The foot is the base on which a self-inking date stamp stands on the paper, indoors; 500,000 are needed a year. Heights are from the paper and x, y from the stamp's middle: the ABS frame above has an outline of 34.2 × 20 mm and four legs that end 2.5 mm up, each with a peg of 1.2 × 1.8 mm (x by y) at x ±15.6, y ±7.3, whose pointed tip reaches 1.9 mm below the leg, and together the legs press down with up to 150 N, a hand's full push at the end of the stroke. The date unit comes down through the foot to print, 25.2 mm wide at a height of 0.8 mm, 27.8 mm wide at 4.2 mm and up to 12 mm deep, while the handle's legs pass outside at x ±17.6.

The frame is ABS, so the foot is ABS too and the two can be welded by ultrasound. Four sockets locate the pegs with 0.03 mm of play a side. They are 1.6 mm deep, so 0.3 mm of each 1.9 mm peg must melt before the legs seat, and 0.9 mm of floor remains.

The window is 28.2 mm wide at the top, and its ends slant inward to 25.8 mm at the paper. They follow the slanted date unit and leave a broader ring underneath. Its corners are cut off by 2 mm, which leaves more material in the corners of the ring.

Front and back bow out 2.5 mm beyond the frame, so a press off the middle tips the stamp less easily. The rim is drafted 6° both ways from a parting line 0.5 mm up. The sockets open upward and the window runs through, so a straight-pull injection mould makes it without slides.

CAD program (FreeCAD, mm):

```python
"""Foot."""

import math

import FreeCAD as App
import Part
from FreeCAD import Vector

CLOSE = 0.03  # play a side, between a peg and its socket
FOOT_H, FOOT_LAND, FOOT_BOW, FOOT_DRAFT = 2.5, 0.5, 2.5, 6
WINDOW_X, WINDOW_Y, WINDOW_CORNER, WINDOW_SLANT = 14.1, 9.6, 2, 1.2
PEG_X, PEG_Y, PEG_T, PEG_W, PEG_L = 15.6, 7.3, 1.2, 1.8, 1.6  # one under each leg of the frame
FRAME_X = 17.1
CORNER_X = 1.9
CORNER_Y = 1.2
FRAME_Y = 10


def both_sides(*right):
    """The corners of a face from those of its right half."""
    return [*right, *[(-x, y) for x, y in reversed(right) if x]]


def channel(*right):
    """A long bar along Y, from the right half of its section in XZ."""
    points = [Vector(x, -2 * FRAME_X, z) for x, z in both_sides(*right)]
    section = Part.Face(Part.makePolygon(points + points[:1]))
    return section.extrude(Vector(0, 4 * FRAME_X, 0))


def pegs(play=0):
    """The pegs that tie the frame's four legs to the foot; with play, their sockets."""
    t, w = PEG_T + 2 * play, PEG_W + 2 * play
    return Part.makeCompound(
        [
            Part.makeBox(t, w, PEG_L, Vector(x - t / 2, y - w / 2, FOOT_H - PEG_L))
            for x in (-PEG_X, PEG_X)
            for y in (-PEG_Y, PEG_Y)
        ]
    )


x, y = FRAME_X - CORNER_X, FRAME_Y - CORNER_Y
front = Part.Arc(Vector(-x, -FRAME_Y, 0), Vector(0, -FRAME_Y - FOOT_BOW, 0), Vector(x, -FRAME_Y, 0))
right = Part.makePolygon(
    [Vector(x, -FRAME_Y, 0), Vector(FRAME_X, -y, 0), Vector(FRAME_X, y, 0), Vector(x, FRAME_Y, 0)]
)
back = Part.Arc(Vector(x, FRAME_Y, 0), Vector(0, FRAME_Y + FOOT_BOW, 0), Vector(-x, FRAME_Y, 0))
left = Part.makePolygon(
    [Vector(-x, FRAME_Y, 0), Vector(-FRAME_X, y, 0), Vector(-FRAME_X, -y, 0), Vector(-x, -FRAME_Y, 0)]
)
outline = Part.Wire([front.toShape(), *right.Edges, back.toShape(), *left.Edges])

# The rim widens from the top down to the land, then draws in again to the floor
slope = math.tan(math.radians(FOOT_DRAFT))
land = outline.makeOffset2D((FOOT_H - FOOT_LAND) * slope, join=2)
floor = outline.makeOffset2D((FOOT_H - 2 * FOOT_LAND) * slope, join=2)
body = Part.makeLoft(
    [
        outline.translated(Vector(0, 0, FOOT_H)),
        land.translated(Vector(0, 0, FOOT_LAND)),
        floor,
    ],
    True,
    True,
)

window = channel(  # its ends slant like the date unit
    (WINDOW_X - WINDOW_SLANT, 0), (WINDOW_X - WINDOW_SLANT, FOOT_LAND), (WINDOW_X, FOOT_H)
)

# Its long sides and its corners draw in by a degree towards the floor
draw = FOOT_H * math.tan(math.radians(1))
corner = (WINDOW_X + WINDOW_Y - WINDOW_CORNER) / math.sqrt(2)
for half, angle in ((WINDOW_Y, 90), (corner, 45), (corner, -45)):
    mouth = channel((half - draw, 0), (half, FOOT_H))
    window = window.common(mouth.rotated(Vector(0, 0, 0), Vector(0, 0, 1), angle))

result = body.cut(window).cut(pegs(CLOSE))
Part.show(result)
```
